- Rear half of a toy dumper that bends in the middle. It shows a driver's seat stand on the right, a bare engine bay on the left, and guards over the tyres.
- Datum: floor under the rear axle; x forward, y left, z up, in mm.
- Axle: 2.4 wire at z 15.5. Hub bosses are 40.8 apart; tyres are 31 x 8.4 at y ±25.7.
- Pivot: 4 mm rivet at x 30.5. The front half's table, 4.05 deep with a 7.6 hole, turns ±30° between z 21.7 and a steel plate, 2 thick, with its top at z 17.4. The plate has a second hole, 3.6, at x 18.2.
- Steering stop: a flat face on the front half, 1.5 ahead of the pivot, 17.4 to 19.8 off centre, z 18 to 19.4.
- Steering column: stands at z 22, y -12.5; 3.6 pegs at x 5.6 and 12.8, headed below z 18.
- Load: 79 N at the axle, 2.4 N m bending at the pivot.
- 100,000 a year.

The part joins thin guards, a hollow seat stand and a loaded pivot, so I cast it in zinc as one piece and enamel it. The frame is an open ladder, 4 mm deep, whose windows draw upward. Guards have 1.2 mm walls.

The pivot is a tongue 11 mm wide and 2.8 mm thick. Alone it would reach 2400 / (6.8 x 2.8² / 6) = 270 MPa at the rivet hole, above zinc's 220, so it has to share the load with the plate. A 7.3 mm journal under the tongue reaches down to the plate. The rivet clamps plate to journal, and the table keeps 4.3 - 4.05 = 0.25 mm of play, or 0.2 once both halves are enamelled.

A 3.4 mm dowel enters the plate's second hole and is spun over below. The tongue's root has 3 mm fillets, and its tip is cut flat for the gate. Two angled buffers on the front beam meet the front half squarely at 30°. The floor is cored on both sides of the column's pegs, which leaves a thick rib to stake against.

The part in FreeCAD (millimetres):

```python
"""Rear chassis."""

import FreeCAD as App
import Part
from FreeCAD import Vector
from math import cos, degrees, radians, sin, sqrt, tan

PIVOT_X = 30.5
STEER = 30
WALL, DRAFT, PIN_DRAFT, CORNER, LEAD_IN = 1.2, 2, 1, 0.5, 0.3
FRAME_LOW, FRAME_TOP, FRAME_HALF = 18, 22, 20.2
DRIVER_Y = -12.5
TYRE_D = 31
AXLE_HOLE = 2.6
AXLE_Z, AXLE_LUG_W = TYRE_D / 2, 5.6
TAIL_X, RAIL_IN, RAIL_END = -29.8, 18.4, 19.4
WINDOWS = [(-27.7, -17, 13.2, RAIL_IN), (-27.7, -17, 5.7, 11.8), (-27.7, -17, -RAIL_IN, 4.4),
           (-15.5, -10.3, 13.2, RAIL_IN), (-15.5, -5.4, -0.9, 11.8), (-15.5, 2.2, -RAIL_IN, -2.2),
           (-8.9, 10, 13.2, RAIL_IN), (-4, 10, -0.9, RAIL_IN), (11.6, 13.4, 13.2, RAIL_IN), (11.6, 16, -0.9, 11.8)]
GUARD = [(17.3, FRAME_LOW), (17.1, 23.8), (7.2, 32.9)]  # half of a mudguard's side view
GUARD_IN, GUARD_OUT, REAR_HEM, FRONT_HEM = 19, 30, 19.2, 20.3
STEP_FRONT = -16.5
STEP = [(TAIL_X + 0.3, RAIL_IN + 0.1), (STEP_FRONT, RAIL_IN + 0.1), (STEP_FRONT, GUARD_OUT - 0.3), (TAIL_X + 0.3, FRAME_HALF - 0.2)]
STEP_T, CHEQUER, CHEQUER_PITCH, CHEQUER_DEPTH, CHEQUER_DRAFT = 1.4, 1.3, 1.8, 0.4, 20
PEDESTAL_X, PEDESTAL_L, PEDESTAL_W, PEDESTAL_TOP, PEDESTAL_DRAFT = -16.3, 12.2, 9.2, 33.7, 2.5
SLOT_X, SLOT_W = -16.8, 4.2
ENGINE_PLATES = [((-29.6, -27.8, 4.5, 15.3), (-29.4, -28.2, 7, 15), FRAME_TOP, 31),
                 ((11, 14.6, 3.5, 15.3), (12.4, 13.6, 10, 14.5), FRAME_LOW, 32.3)]  # foot, top, from z, to z
STUB_L, STUB_W, STUB_LOW = 2.4, 2.2, 19.8
REAR_LUG_IN = 16.4
BEAM_X, BEAM_FRONT, BEAM_HALF, BEAM_TOP_HALF = 16.2, 20.4, 18, 14.2
BUFFER_YS, BUFFER_H = (17.4, 19.8), 2  # where the buffer meets the front half's stop face, off centre
TIE = (-12, -10.4, -RAIL_IN - 1, -16)  # a second rib from the pedestal to the rail
FLOOR_POCKETS, FLOOR_LOW = [(4.4, 14.8, -18, -15.5), (4.4, 14.8, -9.5, -2.6)], 20.5  # the column is staked under the rib between them
RIVET_HOLE = 4.2
TONGUE_W, TONGUE_TOP = 11, 24.5
ROOT_R, UNDER_R, TONGUE_TIP = 3, 0.8, PIVOT_X + 5.2  # fillets at the tongue's root, in plan and underneath, and a flat for the gate
JOURNAL_D = 7.3
TABLE_TOP = 21.7
LINK_T = 2
LINK_TOP = 17.4
DOWEL_X = 18.2
DOWEL_D = 3.4
DOWEL_HEAD_D = 5
DOWEL_HEAD_H = 0.9
CAP_TOP = LINK_TOP - LINK_T
FLAP_FOOT = (1.5, 19.4)
STAKE_PLAY = 0.1
PEG_XS = (5.6, 12.8)
PEG_D = 3.6

X, Y, Z = Vector(1, 0, 0), Vector(0, 1, 0), Vector(0, 0, 1)


def corners(box):
    x0, x1, y0, y1 = box
    return [(x0, y0), (x1, y0), (x1, y1), (x0, y1)]


def corner_normals(points, i):
    """The outward normals before and after a corner of a counterclockwise outline, and its mitre."""
    (x0, y0), (x1, y1), (x2, y2) = points[i - 1], points[i], points[(i + 1) % len(points)]
    before = Vector(y1 - y0, x0 - x1, 0).normalize()
    after = Vector(y2 - y1, x1 - x2, 0).normalize()
    return before, after, (before + after) * (1 / (1 + before.dot(after)))


def inset(points, distance):
    """A counterclockwise outline moved inward, with sharp corners."""
    moved = []
    for i, (x, y) in enumerate(points):
        mitre = corner_normals(points, i)[2]
        moved.append((x - distance * mitre.x, y - distance * mitre.y))
    return moved


def pad(points, z0, z1, radius=0, angle=DRAFT):
    """A plan outline drawn from z0 to z1, up or down, narrowing by the draft angle.

    The outline runs counterclockwise. A list gives each corner its own radius, negative in a hollow corner.
    """
    radii = radius if isinstance(radius, list) else [radius] * len(points)
    shrink = abs(z1 - z0) * tan(radians(angle))
    rise = Vector(0, 0, z1 - z0)
    foot, head, faces = [], [], []
    for i, (x, y) in enumerate(points):
        before, after, mitre = corner_normals(points, i)
        point, r = Vector(x, y, z0), radii[i]
        if r:
            centre = point - mitre * r
            ways = [before, (before + after).normalize(), after]
            foot.append([centre + way * r for way in ways])
            head.append([centre + rise + way * (r - shrink) for way in ways])
            slant = Part.makeLine(foot[-1][0], head[-1][0])
            faces.append(slant.revolve(centre, before.cross(after), degrees(before.getAngle(after))))
        else:
            foot.append([point])
            head.append([point + rise - mitre * shrink])

    foot_rim, head_rim = [], []
    for i, (low, high) in enumerate(zip(foot, head)):
        a, b, c, d = foot[i - 1][-1], low[0], high[0], head[i - 1][-1]
        if not a.isEqual(b, 1e-6):  # two arcs may meet without a straight side
            faces.append(Part.Face(Part.makePolygon([a, b, c, d, a])))
            foot_rim.append(Part.makeLine(a, b))
            head_rim.append(Part.makeLine(d, c))
        if len(low) > 1:
            foot_rim.append(Part.Arc(*low).toShape())
            head_rim.append(Part.Arc(*high).toShape())
    faces += [Part.Face(Part.Wire(rim)) for rim in (foot_rim, head_rim)]
    return Part.Solid(Part.Shell(faces))


def slab(view, y0, y1):
    """A side view, as points in x and z, extruded from y0 to y1."""
    points = [Vector(x, y0, z) for x, z in view]
    return Part.Face(Part.makePolygon([*points, points[0]])).extrude(Vector(0, y1 - y0, 0))


def edges_along(shape, axis, above):
    """The straight edges parallel to an axis whose middle lies above a height."""
    return [e for e in shape.Edges
            if e.CenterOfMass.z > above and abs(e.tangentAt(e.FirstParameter).dot(axis)) > 1 - 1e-6]


def round_inner_face(shape, radius):
    """Round the edges of the innermost face, except the lowest."""
    inner = min(shape.Faces, key=lambda f: f.CenterOfMass.y)
    rim = sorted(inner.Edges, key=lambda e: e.CenterOfMass.z)[1:]
    return shape.makeFillet(radius, rim)


def other_side(shape):
    return shape.mirror(Vector(0, 0, 0), Y)


def cushion(box, top, radius=CORNER, angle=DRAFT):
    """A drafted box that stands on the frame's underside, with its other edges rounded."""
    block = pad(corners(box), FRAME_LOW, top, angle=angle)
    return block.makeFillet(radius, [e for e in block.Edges if e.CenterOfMass.z > FRAME_LOW + 0.5])


def plug(d, z0, z1, x=0, y=0, angle=PIN_DRAFT):
    """An upright round boss or cored hole, d across at z0, narrowing toward z1 by the draft angle."""
    high = abs(z1 - z0)
    return Part.makeCone(d / 2, d / 2 - high * tan(radians(angle)), high,
                         Vector(x, y, z0), Vector(0, 0, z1 - z0))


def inboard(y, z):
    """All that lies inboard of a side plane through (y, z) that leans outward as it rises."""
    return Part.makeBox(200, 50, 200, Vector(-100, y - 50, z - 100)).rotated(Vector(0, y, z), X, -DRAFT)


def axle_lug(x, y0, top):
    """A U-shaped bearing lug under the left rail."""
    x0, x1, y1 = x - AXLE_LUG_W / 2, x + AXLE_LUG_W / 2, FRAME_HALF
    low = AXLE_Z - AXLE_LUG_W / 2
    shrink = (FRAME_LOW - low) * tan(radians(DRAFT))
    # the wedge widens along its y, which is then turned upright
    lug = Part.makeWedge(x0 + shrink, low, shrink - y1, -y1, x0,
                         x1 - shrink, FRAME_LOW, -y0 - shrink, -y0, x1).rotated(Vector(0, 0, 0), X, 90)
    bottom = [e for e in edges_along(lug, Y, low - 1) if e.CenterOfMass.z < low + 0.1]
    lug = lug.makeFillet(AXLE_LUG_W / 2 - CORNER, bottom)
    return lug.fuse(pad(corners((x0, x1, y0, y1)), FRAME_LOW, top))


def wheel_arch():
    """The room under the left mudguard."""
    view = [(GUARD[0][0], 0), *GUARD, *((-x, z) for x, z in GUARD[::-1]), (-GUARD[0][0], 0)]
    end = GUARD[0][0] + 1
    hem = slab([(-end, 0), (end, 0), (end, FRONT_HEM), (-end, REAR_HEM)], 2 * GUARD_OUT, GUARD_IN)
    arch = slab(inset(view, WALL), 2 * GUARD_OUT, GUARD_IN)
    arch = arch.makeFillet(WALL, edges_along(arch, Y, FRONT_HEM))
    arch = round_inner_face(arch.cut(inboard(FRAME_HALF, FRAME_LOW)), CORNER)
    return arch.fuse(hem).cut(inboard(FRAME_HALF, FRAME_LOW))


def mudguard():
    """The left mudguard, still solid."""
    guard = slab([*GUARD, *((-x, z) for x, z in GUARD[::-1])], GUARD_OUT, GUARD_IN - 1)
    guard = guard.makeFillet(1.5 * WALL, edges_along(guard, Y, FRAME_LOW + 1))
    return round_inner_face(guard.cut(inboard(GUARD_IN, FRAME_LOW)), 0.7)


def chequers():
    """The diamond pockets in the left step."""
    bottom = FRAME_TOP - CHEQUER_DEPTH
    field = pad(inset(STEP, CORNER), FRAME_TOP, bottom, angle=CHEQUER_DRAFT)
    places = [(i - 6.5) * CHEQUER_PITCH for i in range(14)]
    half = CHEQUER / 2
    grid = Part.makeCompound([
        pad(corners((x - half, x + half, y - half, y + half)), FRAME_TOP, bottom, angle=CHEQUER_DRAFT)
        for x in places for y in places
    ])
    grid = grid.rotated(Vector(0, 0, 0), Z, 45).translated(Vector(*STEP[1], 0))
    return Part.makeCompound([
        s for s in field.common(grid).Solids
        if max(s.Faces, key=lambda f: f.CenterOfMass.z).Area > CHEQUER ** 2 / 3
    ])


def pedestal(inset=0):
    """The driver's pedestal, or with an inset the room in it."""
    x, y = PEDESTAL_L / 2 - inset, PEDESTAL_W / 2 - inset
    return cushion((PEDESTAL_X - x, PEDESTAL_X + x, DRIVER_Y - y, DRIVER_Y + y), PEDESTAL_TOP - inset, CORNER if inset else 0.8, PEDESTAL_DRAFT)


def rear_corings():
    """Rooms that draw downward: under the pedestal, the driver's floor, the tongue, the stub, the steps and the beam."""
    half = TONGUE_W / 2 + ROOT_R + 1
    rooms = [pedestal(WALL), *(cushion(pocket, FLOOR_LOW) for pocket in FLOOR_POCKETS),
             pad(corners((BEAM_FRONT - 0.3, PIVOT_X + 2 * TONGUE_W, -half, half)), FRAME_LOW, TABLE_TOP),
             pad(corners((TAIL_X - 2 * STUB_L, TAIL_X + 0.2, -STUB_W / 2 - 0.2, STUB_W / 2 + 0.2)), FRAME_LOW, STUB_LOW)]
    left = [pad(corners((TAIL_X - 1, 0.3 - GUARD[0][0], FRAME_HALF - 0.3, GUARD_OUT + 1)), FRAME_LOW, FRAME_TOP - STEP_T),
            cushion((BEAM_X + WALL, BEAM_FRONT - WALL, half, BEAM_TOP_HALF - 1), FRAME_TOP)]
    return rooms + left + [other_side(room) for room in left]


def tongue():
    """The upper jaw of the pivot, filleted into the beam, with the journal under it."""
    root, half = BEAM_FRONT - 0.2, TONGUE_W / 2
    wide = half + ROOT_R
    diagonal = sqrt(0.5)
    plan = [(root - WALL, -wide - 1), (root, -wide - 1), (root, -half), (PIVOT_X + half, -half),
            (PIVOT_X + half, half), (root, half), (root, wide + 1), (root - WALL, wide + 1)]
    jaw = pad(plan, TABLE_TOP, TONGUE_TOP, [0, 0, -ROOT_R, half, half, -ROOT_R, 0, 0])
    jaw = jaw.common(pad(corners((0, TONGUE_TIP, -BEAM_HALF, BEAM_HALF)), TABLE_TOP, TONGUE_TOP))

    start = Vector(root, half, TABLE_TOP - UNDER_R)
    middle = Vector(root + UNDER_R * (1 - diagonal), half, TABLE_TOP - UNDER_R * (1 - diagonal))
    end = Vector(root + UNDER_R, half, TABLE_TOP)
    back = [Vector(root - WALL, half, TABLE_TOP), Vector(root - WALL, half, TABLE_TOP - UNDER_R)]
    outline = Part.Wire([Part.Arc(start, middle, end).toShape(), *Part.makePolygon([end, *back, start]).Edges])
    cove = Part.Face(outline).extrude(Vector(0, -TONGUE_W, 0))

    journal = plug(JOURNAL_D, TABLE_TOP, LINK_TOP, PIVOT_X)
    journal = journal.makeChamfer(LEAD_IN, [min(journal.Edges, key=lambda e: e.CenterOfMass.z)])
    jaw = jaw.fuse(cove).fuse(journal)
    for z in (TONGUE_TOP, LINK_TOP):
        jaw = jaw.cut(plug(RIVET_HOLE, TABLE_TOP, z, PIVOT_X, angle=-PIN_DRAFT))
    return jaw


# what is the same on both sides
side = (
    mudguard()
    .fuse(pad(STEP, FRAME_TOP - STEP_T, FRAME_TOP))
    .cut(wheel_arch())
    .fuse(axle_lug(0, REAR_LUG_IN, FRAME_TOP - 0.4))
)
# steering buffer: the front half's stop face lies flat on it at full lock
steer = radians(STEER)
face = [(PIVOT_X + FLAP_FOOT[0] * cos(steer) - y * sin(steer), FLAP_FOOT[0] * sin(steer) + y * cos(steer)) for y in BUFFER_YS]
side = side.fuse(pad([(BEAM_FRONT - 1, face[0][1] - 1), *face, (BEAM_FRONT - 1, face[1][1])], FRAME_LOW, FRAME_LOW + BUFFER_H))

chassis = pad(corners((TAIL_X, RAIL_END, -FRAME_HALF, FRAME_HALF)), FRAME_LOW, FRAME_TOP, CORNER)
for window in WINDOWS:
    chassis = chassis.cut(pad(corners(window), FRAME_TOP, FRAME_LOW, CORNER))
chassis = chassis.fuse(side).fuse(other_side(side))
pockets = chequers()
chassis = chassis.cut(pockets).cut(other_side(pockets))

# front beam with sloping ends
beam = pad(corners((BEAM_X, BEAM_FRONT, -BEAM_HALF, BEAM_HALF)), FRAME_LOW, TONGUE_TOP)
beam = beam.makeChamfer(BEAM_HALF - BEAM_TOP_HALF, edges_along(beam, X, TONGUE_TOP - 0.1))
chassis = chassis.fuse(beam)

# the two plates at the ends of the engine bay
for foot, top, z0, z1 in ENGINE_PLATES:
    ends = []
    for box, z in ((foot, z0), (top, z1)):
        points = [Vector(x, y, z) for x, y in corners(box)]
        ends.append(Part.makePolygon([*points, points[0]]))
    plate = Part.makeLoft(ends, True, True)
    chassis = chassis.fuse(plate.makeFillet(1, edges_along(plate, X, z1 - 0.1)))

# tow stub
chassis = chassis.fuse(pad(corners((TAIL_X - STUB_L, TAIL_X + 1, -STUB_W / 2, STUB_W / 2)), STUB_LOW, FRAME_TOP, 0.9))

# hollow pedestal with its slot
chassis = chassis.fuse(pedestal()).fuse(pad(corners(TIE), FRAME_LOW, FRAME_TOP))
for room in rear_corings():
    chassis = chassis.cut(room)
slot = (SLOT_X, PEDESTAL_X + PEDESTAL_L, DRIVER_Y - SLOT_W / 2, DRIVER_Y + SLOT_W / 2)
chassis = chassis.cut(pad(corners(slot), PEDESTAL_TOP, PEDESTAL_TOP - WALL - 0.6, CORNER))

# pivot tongue; under the beam a pad, level with the journal's end, and a dowel for the steel plate's second hole
# the dowel's head is drawn as spun; it is cast as a plain 3.4 stub that stands 1.9 out of the plate
dowel_head = Part.makeCylinder(DOWEL_HEAD_D / 2, DOWEL_HEAD_H, Vector(DOWEL_X, 0, CAP_TOP), Vector(0, 0, -1))
chassis = (
    chassis.fuse(tongue())
    .fuse(pad(corners((BEAM_X, BEAM_FRONT - 0.3, -TONGUE_W / 2, TONGUE_W / 2)), FRAME_LOW, LINK_TOP, CORNER))
    .fuse(plug(DOWEL_D, CAP_TOP, LINK_TOP, DOWEL_X, angle=-PIN_DRAFT))
    .fuse(dowel_head)
)

# holes for the column's pegs and the axle
for x in PEG_XS:
    chassis = chassis.cut(plug(PEG_D + STAKE_PLAY, FRAME_LOW, FRAME_TOP, x, DRIVER_Y, -PIN_DRAFT))
axle = Part.makeCylinder(AXLE_HOLE / 2, 2 * GUARD_OUT, Vector(0, -GUARD_OUT, AXLE_Z), Y)

result = chassis.cut(axle).removeSplitter()
Part.show(result)
```
